- Spacer between the lower and upper rails of a quadcopter's propeller guard.
- Datum: the lower rail's upper face, z = 0. The upper rails' underside is at z = 35.
- At each end, an M3 screw passes 5 mm of rails and reaches 5 mm into the post. The rails are 7 mm wide.
- The propeller's axis is 75.5 mm away; its blades reach 63.5 mm.
- Bumps: up to 60 N sideways at the top.
- Guards are taken off and refitted by pupils, so the threads must last.
- Weight counts, as the part flies. 800 a year, used outdoors.

Threads that pupils use again and again call for metal, and flying calls for a light one: aluminium 6061-T6, turned from bar and anodised.

The length is the gap between the rails, 35 mm. I choose a diameter of 6 mm. It stays inside the 7 mm rail and clears the blades by 75.5 - 63.5 - 3 = 9 mm.

With 60 N at the top, the moment at the foot is 60 × 35 = 2,100 N mm. The tapped section, 6 mm outside and 3 mm inside, has a modulus of 19.9 mm³. That gives 106 MPa, under half of what the alloy bears.

Both ends are drilled 10 mm deep and tapped M3 for 7.5 mm, so the screws clamp the rails before they run out of thread. A 0.3 mm chamfer breaks the ends.

The part in OpenSCAD (millimetres):

```openscad
// Outer post.

$fn = 96;

M3 = 3;
POST_D = 6;
POST_L = 35;
POST_THREAD = 7.5;
POST_DRILL = 10;
POST_CHAMFER = 0.3;
DRILL_D = 2.5;
length = POST_L;
eps = 0.01;

module post_body() {
    r = POST_D / 2;
    rotate_extrude()
        polygon([
            [0, 0],
            [r - POST_CHAMFER, 0],
            [r, POST_CHAMFER],
            [r, length - POST_CHAMFER],
            [r - POST_CHAMFER, length],
            [0, length]
        ]);
}

// Threaded hole going up from z = 0
module threaded_hole() {
    translate([0, 0, -eps]) {
        cylinder(d = M3, h = POST_THREAD + eps);  // M3
        cylinder(d = DRILL_D, h = POST_DRILL + eps);
    }
}

difference() {
    post_body();
    threaded_hole();
    translate([0, 0, length])
        rotate([180, 0, 0])
            threaded_hole();
}
```
